The door of a laboratory cabinet swings up through 75° on two hinge arms. Each arm turns on a shoulder screw, and this part anchors that screw in the frame.

- It sits crosswise in a steel box tube, 40 x 40 mm with 4 mm walls, and is joined to it for good. Distances below are from the tube's inner side face, positive toward the arm.
- The screw has an 8 mm shoulder and an M6 thread 9.5 mm long. The shoulder seats on this part at +4 mm.
- A bush flange, 15 mm across, turns just in front of that seat. The arm lies from +6 to +10 mm.
- A flat cover lies on the tube's outer side face, at -40 mm. Nothing may stand proud there.
- Load: half of a 16 kg door, 78 N, and one 240 N gas spring, which pushes with up to 300 N when compressed, together at most 380 N across the axis at +8 mm.
- 300 a year.

The hinge load acts outside the tube, so it tries to tilt its anchor. A boss held in one 4 mm wall would put that whole moment into the wall. This one passes through both walls, whose centres are 36 mm apart, and the outer wall needs to hold only 380 x 10/36 = 106 N.

The boss is a 14 mm mild steel bar, 43 mm long, turned at both ends and welded in. At the tube's face the moment is 380 N x 8 mm = 3.0 N m. With the M6 hole taken out, that is about 12 MPa.

- **Inner end:** it stands 4 mm proud, which leaves room for a weld bead behind the bush flange. The 0.5 mm chamfer leaves a 13 mm face for the 8 mm shoulder.
- **Outer end:** it stops 1 mm inside the tube's face and tapers to 10 mm over its last 2 mm. The weld fills that groove and is dressed flush for the cover.
- **Thread:** M6, 12 mm deep, so the screw seats before it runs out of thread.

CAD program (CadQuery, mm):

```python
"""Pivot boss. z points toward the arm; z = 0 is the screw's seat, 4 mm in front of the tube's inner side face."""

import cadquery as cq

THREAD_PITCH = {2: 0.4, 3: 0.5, 4: 0.7, 5: 0.8, 6: 1, 7: 0.5, 8: 1.25, 12: 1.75}
TUBE = 40
BEAD = 4
PIVOT_BOSS_D, PIVOT_BOSS_L, PIVOT_THREAD = 14, TUBE + BEAD - 1, 12
PIVOT_BOSS = [(10, -PIVOT_BOSS_L), (PIVOT_BOSS_D, 2 - PIVOT_BOSS_L), (PIVOT_BOSS_D, -0.5), (PIVOT_BOSS_D - 1, 0)]  # the outer weld is dressed flush


def tapped(body, d, depth):
    """Blind threads, with the core hole three pitches deeper."""
    return (
        body.faces(">Z").workplane(origin=(0, 0, 0)).hole(d, depth)
        .faces(">Z").workplane(origin=(0, 0, 0)).hole(d - THREAD_PITCH[d], depth + 3 * THREAD_PITCH[d])
    )


def turned(outline):
    """A solid of revolution about z, from diameters and heights."""
    points = [(0, outline[0][1]), *[(d / 2, z) for d, z in outline], (0, outline[-1][1])]
    return cq.Workplane("XZ").polyline(points).close().revolve(360, (0, 0), (0, 1))


boss = turned(PIVOT_BOSS)
boss = tapped(boss, 6, PIVOT_THREAD)

result = boss
```
